This body turns on a robot's base (J1) and carries the upper arm (J2). Datum: J2 axis on the middle plane; x back, y up, z to the drive side. Line M runs back from J2, 30.5° below level.
- J1 output: face y = −140, axis x = 100; 44 mm pilot, twelve M4 on 57 mm, 16 mm harness through it.
- Upper arm hub: 110 across, 110 wide; slides over the J2 reducer from the far side.
- J2 reducer ring: 85 mm, outer face z = 59.2, twelve M4 on 75 mm; two 28 mm input bearings, z = 60 to 72.5.
- Motor: 60 mm frame, 120 along M, plate seat z = 59.
- Separate far cheek at z = −55.5: M5 at (along M, across) (100, −39), (148, ±26), (81, 5); 5 mm dowels at (130, −36), (126, 36). The harness leaves through it at x = 59, y = −53.5, and the motor's end, 50 mm across, reaches z = −57.
- Rear lid at x = 166: M4 at y = −130, −31; z = ±48.5.
- J1 stop slide, 48 × 27.5 × 28, between 20 × 40 buffers; dog 54 behind J1.
- M6 buffer, 9 kN, meeting the arm 162° forward.
- Peaks: J1 137, J2 157 N m. 300 a year.

The yoke is a hollow box with many accurate faces, so it is sand cast in A356 round one core and milled. It has only the drive-side cheek. With both cheeks cast on, the hub couldn't slide over the reducer.

The reducer's seat and the bearing bore are cut from the same side, so the input shaft runs true to the reducer. The cheek is 14.5 mm thick, and a 35 mm boss carries the bearings out to z = 72.5.

The floor over J1 is about 10 mm thick, and 9 mm under the screw heads, where it is milled. To hold 137 N m by friction, each M4 screw clamps with 137/(12 × 0.0285 × 0.15) = 2.7 kN. A 66 mm square hatch in the sloping roof lets a driver reach these screws.

The stop slide's room is milled from the rear and is 88 mm wide, which squeezes each buffer by 0.5 mm. A 15 mm deep boss backs the J2 buffer's thread. Elsewhere the walls are about 6 mm, and 10 mm where the far cheek bolts on.

The part in build123d (millimetres):

```python
"""Shoulder yoke."""

import math
from collections import namedtuple
from functools import cache
from build123d import *

J2_AHEAD, J2_HEIGHT = 100, 336
DRAFT = math.tan(math.radians(1))
WALL, CORE_EDGE = 6, 3  # of the castings, and the radius in their inside corners
RUN_GAP = 0.5  # between a hub and its fork
LEAD_IN = 0.5
SNUG = 0.01
TIGHT = 0.02
CAST_SKIN = 1  # that a spot face takes off
J2_STOPS = (-65.5, 162)
SHOULDER_UNDER = 196
MARK_W, MARK_DEPTH = 1, 0.4  # zero marks
DOG_R = 54
DOG_NECK = 12
SLIDE_FROM = 38
SLIDE_H = 28
SLIDE_WEB = 9
SLIDE_LIP, SLIDE_PLAY, SLIDE_STROKE, SLIDE_CORNER = 6, 0.3, 16, 4.2  # the floor under it, and the room that it has
J1_BUFFER_L = 40
BUFFER_PRELOAD = 0.5
J1_PILOT, PILOT_DEPTH = 44, 2.5
HUB_R, HUB_HALF = 55, 55
YOKE_HALF, YOKE_RIM = HUB_HALF + RUN_GAP, 70
YOKE_FRONT, YOKE_REAR, YOKE_FOOT, YOKE_EDGE = 35, 166, SHOULDER_UNDER - J2_HEIGHT, 5
YOKE_BROW, YOKE_BROW_Y = 39, (-80, -62, -44)
CHEEK_BLEND = 4
YOKE_LEAN, YOKE_SPAN, YOKE_LOW_R, YOKE_SCREW = -30.5, 115.5, 53, 48.5  # the cheek and its cover
YOKE_WAIST_R = 80
ROOF_AT, ROOF_SLOPE, ROOF_END = (62, -30.5), 13, 146
ROOF_HATCH = 66
ROOF_LAP = 8
ROOF_SEAT = 1.8
CHEEK_RIB, CHEEK_RIB_W = [(68, -40, 0), (140, -40, 0), (140, -13, 3), (109, -9.5, 10), (86, -17, 10), (77, -27, 11), (68, -29.5, 0)], 12  # over the J2 motor's window
J2_BUFFER_H = 15
J2_BUFFER_AT = (48, 42)
J2_BUFFER_SEAT, J2_BUFFER_BOSS = 25, 15  # across its milled seat
YOKE_FLOOR, YOKE_FAR_WALL = 9, 10
LID_TOP = -21
LID_SCREW_Y = (-130, -31)
LID_SCREW_Z = 48.5
J2_CENTRES = 120
SUPPORT_SCREWS = [(100, -39), (148, -26), (148, 26), (81, 5)]  # along and across the cheek
SUPPORT_DOWELS = [(130, -36), (126, 36)]
YOKE_CABLE_WAY, YOKE_CABLE_R, YOKE_MOTOR_R = (59, -53.5), 13.5, 27
ARM_NECK = 45
Hollow = namedtuple("Hollow", "od flange pcd screw body depth out length bore shaft out_d out_pcd out_screw in_d in_pcd")
HOLLOW_25 = Hollow(115, 9, 102, 4, 90, 27.5, 21, 55.5, 29, 35, 76, 57, 4, 42, 35.5)
HOLLOW_SCREWS = 12
Cup = namedtuple("Cup", "od spline spigot spigot_l length boss boss_t bore boss_pcd boss_screws pcd screws cam cam_w shaft o_ring")
CUP_25 = Cup(85, 10, 67, 3, 24, 40, 3, 20, 30, 8, 75, 12, 61, 9, 10, 66)  # on twelve M4 with washers its spline slips at 310 N m
O_RING_ROOM = 0.8  # for a cord of 1
Belt = namedtuple("Belt", "pitch width teeth land back groove depth tip flank face rim")  # groove, tip: radii of the pulley's HTD form; flank: its angle
HTD_5M = Belt(5, 9, 30, 0.57, 1.1, 1.6, 2.2, 0.48, 6, 11, 51)
Input = namedtuple("Input", "face wall boss belt_z motor_z boss_d journal seat bearing width flange lip collar screw washer well shim belt")
BIG_INPUT = Input(60, 70, 72.5, 78.5, 59, 35, 15, 12, 28, 7, 30.5, 1.5, 19, 4, 15, 2, 21, HTD_5M)  # J2 and J3: heights above the middle plane, then sizes
J2_WELL = 3
J2_WELL_D = 10
BIG_SLOTS = [(-16, 36.5), (-16, -36.5), (-38.5, 11), (-38.5, -11)]
JACK_END = -52.5
PITCH = {2.5: 0.45, 3: 0.5, 4: 0.7, 5: 0.8, 6: 1, 8: 0.75}  # ISO metric; M8 is the fine thread of panel fittings
CLEAR = {2.5: 2.9, 3: 3.4, 4: 4.5, 5: 5.5, 6: 6.6}  # ISO 273 medium
SPOT = {3: 7, 4: 9, 6: 12.5}  # under screw heads
DOWEL = 5
J2_SPLINE = BIG_INPUT.face - O_RING_ROOM


def polar(r, angle, centre=(0, 0)):
    return centre[0] + r * math.cos(math.radians(angle)), centre[1] + r * math.sin(math.radians(angle))


def ring(pcd, count, start=0, centre=(0, 0)):
    return [polar(pcd / 2, start + 360 * k / count, centre) for k in range(count)]


def moved(items, angle=0, to=(0, 0)):
    """Points or circles, turned about the origin and then shifted."""
    c, s = math.cos(math.radians(angle)), math.sin(math.radians(angle))
    return [(to[0] + p[0] * c - p[1] * s, to[1] + p[0] * s + p[1] * c, *p[2:]) for p in items]


def both_sides(half):
    """An outline that is symmetric about X, from its lower half."""
    return half + [(x, -y, r) for x, y, r in half[::-1] if abs(y) > 1e-9]


def corners(points):
    """The outline of a polygon whose corners (x, y, r) are rounded."""
    circles = []
    for before, (x, y, r), after in zip(points[-1:] + points, points, points[1:] + points[:1]):
        a, b = (Vector(p[0] - x, p[1] - y).normalized() for p in (before, after))
        centre = Vector(x, y) + (a + b) * (r / abs(a.cross(b).Z))
        circles.append((centre.X, centre.Y, math.copysign(r, b.cross(a).Z)))
    return circles


def oblong(x0, y0, x1, y1, r):
    return [(x0 + r, y0 + r, r), (x1 - r, y0 + r, r), (x1 - r, y1 - r, r), (x0 + r, y1 - r, r)]


def waist(a, b, r):
    """The hollow arc of radius r that touches the circles a and b."""
    span, ra, rb = math.dist(a[:2], b[:2]), a[2] + r, b[2] + r
    angle = math.atan2(b[1] - a[1], b[0] - a[0]) - math.acos((span**2 + ra**2 - rb**2) / (2 * span * ra))
    return (*polar(ra, math.degrees(angle), a), -r)


def outline(circles, grow=0):
    """The face inside an outline that is grown by so much all round."""
    if len(circles) == 1:
        return Face(Wire.make_circle(circles[0][2] + grow, Plane((*circles[0][:2], 0))))
    normals, edges = [], []
    for a, b in zip(circles, circles[1:] + circles[:1]):
        lean = (a[2] - b[2]) / math.dist(a[:2], b[:2])
        normals.append(math.degrees(math.atan2(b[1] - a[1], b[0] - a[0]) - math.acos(round(lean) if abs(lean) > 1 - 1e-9 else lean)))
    for a, b, come, go in zip(circles, circles[1:] + circles[:1], normals[-1:] + normals, normals):
        r, sweep = a[2] + grow, (go - come) % 360 - 360 * (a[2] < 0)
        if abs(r) > 1e-6:
            edges.append(Edge.make_three_point_arc(*(polar(r, come + sweep * t, a) for t in (0, 0.5, 1))))
        if math.dist(polar(r, go, a), polar(b[2] + grow, go, b)) > 1e-5:
            edges.append(Edge.make_line(polar(r, go, a), polar(b[2] + grow, go, b)))
    return Face(Wire(edges))


def slab(circles, low, high, plane=Plane.XY, grow=0):
    """An outline extruded between two heights."""
    with BuildPart() as part:
        extrude(plane.offset(low) * outline(circles, grow), high - low, dir=plane.z_dir)
    return part.part


def tapered(circles, levels, plane=Plane.XY):
    """An outline lofted through levels (height, grow): draft and bevels."""
    with BuildPart() as part:
        loft([plane.offset(z) * outline(circles, grow) for z, grow in levels], ruled=True)
    return part.part


def eased(prism, axis):
    """A core's body with the edges of its two ends rounded."""
    with BuildPart() as part:
        add(prism)
        ends = part.faces().sort_by(axis)
        fillet(ends[0].edges() + ends[-1].edges(), CORE_EDGE)
    return part.part


def rod(d, low, high, at=(0, 0), plane=Plane.XY):
    return slab([(*at, d / 2)], low, high, plane)


def chamfered(profile):
    """A profile of points (radius, height), whose corners with a third number are broken by that much."""
    points = []
    for before, (r, z, *size), after in zip(profile[-1:] + profile, profile, profile[1:] + profile[:1]):
        ends = [Vector(r, z) + (Vector(p[:2]) - Vector(r, z)).normalized() * size[0] for p in (before, after)] if size else [Vector(r, z)]
        points += [(p.X, p.Y) for p in ends]
    return points


def turned(profile):
    """A profile revolved about Z."""
    with BuildPart() as part:
        revolve(Face(Wire.make_polygon([(r, 0, z) for r, z in chamfered(profile)])), Axis.Z)
    return part.part


class Side(namedtuple("Side", "plane sign")):
    def down(self, depth):
        return Side(self.plane.offset(-self.sign * depth), self.sign)

    def seat(self, point=(0, 0), turn=0):
        """A place on this side, with Z pointing out of the work."""
        return self.plane.location * Pos(*point[:2]) * Rot(0, 0, turn) * Rot(0 if self.sign > 0 else 180, 0, 0)


def side(way, level):
    """Points on a side are (x, y), (y, z) or (x, z)."""
    plane, flip = {"X": (Plane.YZ, 1), "Y": (Plane.XZ, -1), "Z": (Plane.XY, 1)}[way[1]]
    return Side(plane.offset(flip * level), flip * (1 if way[0] == "+" else -1))


Drill = namedtuple("Drill", "name side points d depth")
Spot = namedtuple("Spot", "name side points d depth")  # flat-bottomed
Ream = namedtuple("Ream", "name side points d depth")
Tap = namedtuple("Tap", "name side points d depth through", defaults=[False])
Bore = namedtuple("Bore", "name side d depth fit at", defaults=[False, (0, 0)])  # fit: H7, with a lead-in
Pocket = namedtuple("Pocket", "name side circles depth island", defaults=[None])
Slot = namedtuple("Slot", "name side circles depth island", defaults=[None])  # its flanks fit a pin
Mark = namedtuple("Mark", "name side start end")


def tap_drill_depth(tap):
    return tap.depth + (0 if tap.through else 3 * PITCH[tap.d])


def cutters(feature):
    """What a feature takes out of the piece."""
    f = feature
    if isinstance(f, (Pocket, Slot)):
        whole, *island = (slab(circles, 0, -f.side.sign * f.depth, f.side.plane) for circles in (f.circles, f.island) if circles)
        return [whole - island if island else whole]
    if isinstance(f, Mark):
        return [slab([(*f.start, MARK_W / 2), (*f.end, MARK_W / 2)], f.side.sign, -f.side.sign * MARK_DEPTH, f.side.plane)]
    r = f.d / 2
    profile = [(r, 0), (r, -f.depth), (0, -f.depth)]
    if isinstance(f, Bore) and f.fit:
        profile[:1] = [(r + LEAD_IN, 0), (r, -LEAD_IN)]
    if isinstance(f, Tap) and not f.through:
        core = r - PITCH[f.d] / 2
        profile[2:] = [(core, -f.depth), (core, -tap_drill_depth(f)), (0, -tap_drill_depth(f))]
    tool = turned([(0, 0), *profile])
    return [f.side.seat(point) * tool for point in ([f.at] if isinstance(f, Bore) else f.points)]


def machine(features):
    """Cuts the features from the part that is being built."""
    for feature in features:
        add(cutters(feature), mode=Mode.SUBTRACT, clean=False)


def case_screw_cuts(name, face, unit, d, well, well_d):
    """The sunk screws that hold the J2 or J3 reducer."""
    return [Spot(f"wells for the {name} reducer screws", face, case_holes(unit), well_d, well),
            Drill(f"{name} reducer screws", face.down(well), case_holes(unit), CLEAR[d], BIG_INPUT.wall - BIG_INPUT.face - well + O_RING_ROOM + 0.5)]


def case_holes(unit):
    return ring(unit.pcd, unit.screws, 180 / unit.screws)


def octagon(half_x, half_y, bevel, r):
    return corners(both_sides([(-half_x, bevel - half_y, r), (bevel - half_x, -half_y, r), (half_x - bevel, -half_y, r), (half_x, bevel - half_y, r)]))


def big_plate_pocket():
    return corners(both_sides([(JACK_END, -18.5, 4.5), (-38, -18.5, 3), (-28.5, -43.5, 5), (-4.5, -43.5, 5), (-2.5, -32.5, 3), (34, -32.5, 11)]))


def big_motor_cuts(name, rim, angle, centre):
    """The pocket, window and threads for a 60 mm motor on its sliding plate."""
    floor = side("+Z", BIG_INPUT.motor_z)
    return [
        Pocket(f"{name} motor plate pocket", side("+Z", rim), moved(big_plate_pocket(), angle, centre), rim - BIG_INPUT.motor_z),
        Pocket(f"{name} motor window", floor, moved(octagon(32.5, 31, 6.5, 5.5), angle, centre), 14),
        Tap(f"{name} motor plate screws", floor, moved(BIG_SLOTS, angle, centre), 4, 7),
    ]


J2_MOTOR = polar(J2_CENTRES, YOKE_LEAN)
YOKE_PARTING = YOKE_HALF - YOKE_EDGE


def yoke_cheek():
    hub, low = (0, 0, HUB_R), (*polar(YOKE_SPAN, YOKE_LEAN), YOKE_LOW_R)
    return [hub, waist(hub, low, YOKE_WAIST_R), low, waist(low, hub, YOKE_WAIST_R)]


def yoke_screws():
    return moved([(s, u) for s in (0, YOKE_SPAN) for u in (YOKE_SCREW, -YOKE_SCREW)], YOKE_LEAN)


def roof_y(x):
    return ROOF_AT[1] + (x - ROOF_AT[0]) * math.tan(math.radians(ROOF_SLOPE))


def roof():
    """The sloping top of the yoke, with its origin over J1."""
    return Side(Plane((J2_AHEAD, roof_y(J2_AHEAD), 0), x_dir=(*polar(1, ROOF_SLOPE), 0), z_dir=(*polar(1, ROOF_SLOPE + 90), 0)), 1)


def top_lid_outline():
    half = ROOF_HATCH / 2 + ROOF_LAP
    return oblong(2 - half, -half, half - 2, half, 6)


def roof_screws():
    return [(x, y) for x in (-26, 26) for y in (ROOF_HATCH / 2 + ROOF_LAP / 2, -ROOF_HATCH / 2 - ROOF_LAP / 2)]


def yoke_profile(foot=YOKE_FOOT - 2, rear=YOKE_REAR + 12, r=9):
    fall = (LID_TOP - roof_y(ROOF_END)) / (YOKE_REAR - ROOF_END)
    brow = [(YOKE_BROW, YOKE_BROW_Y[2], 14), (YOKE_BROW, YOKE_BROW_Y[1], 12), (YOKE_FRONT, YOKE_BROW_Y[0], 20)]
    return corners([(YOKE_FRONT, foot, r), (rear, foot, r - 1), (rear, LID_TOP + fall * (rear - YOKE_REAR), r - 1), (ROOF_END, roof_y(ROOF_END), 30), (52, roof_y(52), r), *brow])


def arm_side(x, way, angle):
    """A side that lies along the upper arm, x behind its middle, when J2 stands at that angle. Points on it are (y, z) of the arm."""
    return Side(Plane((*polar(x, angle), 0), x_dir=(*polar(1, angle + 90), 0), z_dir=(*polar(1, angle), 0)), way)


J2_BUFFER_SIDE = arm_side(-ARM_NECK - J2_BUFFER_H, 1, J2_STOPS[1])


def slide_room():
    """The J1 stop's slide and its two buffers lie in it, seen from the rear.."""
    half, floor = SLIDE_WEB / 2 + J1_BUFFER_L - BUFFER_PRELOAD, YOKE_FOOT + SLIDE_LIP
    return oblong(floor, -half, floor + SLIDE_H + SLIDE_PLAY, half, SLIDE_CORNER)


def input_boss(drive):
    return [(0, 0, drive.boss_d / 2)]


@cache
def yoke_body(rear=YOKE_REAR):
    """The box of the yoke with its drive-side cheek. The mould parts where the box's rounded edge begins."""
    levels = [(-YOKE_HALF, -DRAFT * (YOKE_HALF + YOKE_PARTING)), (YOKE_PARTING, 0), (YOKE_HALF, -DRAFT * YOKE_EDGE)]
    cheek_grow = DRAFT * (YOKE_RIM - YOKE_PARTING)
    cheek = tapered(yoke_cheek(), [(YOKE_PARTING, cheek_grow), (YOKE_RIM, 0)])
    blend = [(YOKE_HALF - 0.3 + CHEEK_BLEND * (1 - math.cos(a)), 0.1 + CHEEK_BLEND * (1 - math.sin(a))) for a in map(math.radians, (0, 30, 60, 90))]
    with BuildPart() as part:
        add(tapered(yoke_profile(), levels))
        ends = part.faces().sort_by(Axis.Z)
        fillet(ends[0].edges() + ends[-1].edges(), YOKE_EDGE - 1)
        add(cheek & (slab(yoke_profile(), YOKE_PARTING, YOKE_HALF, grow=-0.05) + slab([(0, 0, 300)], YOKE_HALF, YOKE_RIM)))
        add(slab(corners(CHEEK_RIB), YOKE_HALF - CHEEK_RIB_W, YOKE_HALF + 1) & slab(yoke_cheek(), 0, YOKE_RIM, grow=-0.5))
        add(tapered(yoke_cheek(), blend) & slab(yoke_profile(), YOKE_PARTING, YOKE_RIM, grow=-YOKE_EDGE))
        split(bisect_by=Plane.YZ.offset(rear), keep=Keep.BOTTOM)
    return part.part


def lid_screws():
    return [(y, z) for y in LID_SCREW_Y for z in (LID_SCREW_Z, -LID_SCREW_Z)]


def yoke_windows():
    return [(*YOKE_CABLE_WAY, YOKE_CABLE_R), (*J2_MOTOR, YOKE_MOTOR_R)]


@cache
def yoke_room():
    """The hollow of the yoke, open at the rear."""
    far, inside = YOKE_FAR_WALL - YOKE_HALF, yoke_profile(YOKE_FOOT + YOKE_FLOOR + CAST_SKIN - WALL, YOKE_REAR + 30, 12)
    with BuildPart() as part:
        add(eased(tapered(inside, [(far, -WALL - 0.5), (YOKE_HALF - WALL, 0.5 - WALL)]), Axis.Z))
        add([rod(13, YOKE_REAR - 14, YOKE_REAR + 40, at, Plane.YZ) for at in lid_screws()], mode=Mode.SUBTRACT)
        add(slab(oblong(J2_AHEAD + SLIDE_FROM - 5, YOKE_FOOT - 5, YOKE_REAR + 40, YOKE_FOOT + SLIDE_LIP + SLIDE_H + WALL, 5), -YOKE_HALF, YOKE_HALF), mode=Mode.SUBTRACT)
        add(rod(J2_BUFFER_SEAT + 8, -J2_BUFFER_BOSS, 8, J2_BUFFER_AT, J2_BUFFER_SIDE.plane), mode=Mode.SUBTRACT)
    return part.part


def j1_output_holes():
    return ring(HOLLOW_25.out_pcd, HOLLOW_SCREWS, 15)


def yoke_cuts():
    near, inner, far, foot = side("+Z", YOKE_RIM), side("-Z", YOKE_HALF), side("-Z", -YOKE_HALF), side("-Y", YOKE_FOOT)
    j1, rear, slot = (J2_AHEAD, 0), side("+X", YOKE_REAR), DOG_NECK / 2 + SLIDE_STROKE + SLIDE_PLAY
    return [
        Bore("J2 reducer pilot", inner, CUP_25.od, J2_SPLINE - YOKE_HALF, True),
        Bore("room for the O-ring", side("-Z", J2_SPLINE), CUP_25.o_ring + 2, O_RING_ROOM),
        Bore("J2 input bearings", side("-Z", BIG_INPUT.face), BIG_INPUT.bearing - SNUG, BIG_INPUT.boss - BIG_INPUT.face + 0.5, True),
        *case_screw_cuts("J2", near, CUP_25, 4, J2_WELL, J2_WELL_D),
        *big_motor_cuts("J2", YOKE_RIM, YOKE_LEAN, J2_MOTOR),
        Tap("cover screws", near, yoke_screws(), 3, 8),
        *[Bore("window", far, 2 * r + 1.5, YOKE_FAR_WALL + 0.5, False, (x, y)) for x, y, r in yoke_windows()],
        Pocket("driver's hatch", side("+Y", roof_y(J2_AHEAD + ROOF_HATCH / 2) + 1), oblong(J2_AHEAD - ROOF_HATCH / 2, -ROOF_HATCH / 2, J2_AHEAD + ROOF_HATCH / 2, ROOF_HATCH / 2, 20), 24),
        Tap("fork support screws", far, moved(SUPPORT_SCREWS, YOKE_LEAN), 5, YOKE_FAR_WALL + 2),
        Ream("fork support dowels", far, moved(SUPPORT_DOWELS, YOKE_LEAN), DOWEL - TIGHT, 7),
        Bore("J1 flange pilot", foot, J1_PILOT, PILOT_DEPTH, True, j1),
        Bore("harness way", foot, HOLLOW_25.bore + 1, YOKE_FLOOR + 2, False, j1),
        Drill("J1 output screws", foot, moved(j1_output_holes(), 0, j1), CLEAR[4], YOKE_FLOOR + 0.5),
        Spot("seats of the J1 output screws", side("+Y", YOKE_FOOT + YOKE_FLOOR + 2), moved(j1_output_holes(), 0, j1), SPOT[4], 2),
        Tap("rear lid screws", rear, lid_screws(), 4, 8),
        Pocket("room for the J1 stop", rear, slide_room(), YOKE_REAR - J2_AHEAD - SLIDE_FROM),
        Pocket("slot for the dog", rear, oblong(YOKE_FOOT - SLIDE_LIP, -slot, YOKE_FOOT + 2 * SLIDE_LIP, slot, SLIDE_CORNER), YOKE_REAR - J2_AHEAD - DOG_R + DOG_NECK / 2 + SLIDE_PLAY),
        Bore("seat of the J2 buffer", J2_BUFFER_SIDE.down(-10), J2_BUFFER_SEAT, 10, False, J2_BUFFER_AT),
        Tap("J2 buffer", J2_BUFFER_SIDE, [J2_BUFFER_AT], 6, J2_BUFFER_BOSS + 0.5, True),
        Pocket("seat of the top lid", roof(), [(x, y, r + 0.5) for x, y, r in top_lid_outline()], ROOF_SEAT),
        Tap("top lid screws", roof().down(ROOF_SEAT), roof_screws(), 3, WALL, True),
        Mark("J1 zero mark", side("-X", YOKE_FRONT + DRAFT * YOKE_PARTING), (YOKE_FOOT + 6, 0), (YOKE_FOOT + 14, 0)),
        Mark("J2 zero mark", side("-X", -HUB_R - 0.1), (0, YOKE_HALF - 0.2), (0, YOKE_HALF + 8)),
    ]


def point(frame, *xyz):
    return (frame * Pos(*xyz)).position


with BuildPart() as part:
    add(yoke_body())
    add(slab(input_boss(BIG_INPUT), YOKE_RIM, BIG_INPUT.boss))
    split(bisect_by=Plane.ZX.offset(YOKE_FOOT))
    add(yoke_room(), mode=Mode.SUBTRACT)
    machine(yoke_cuts())

result = part.part
```
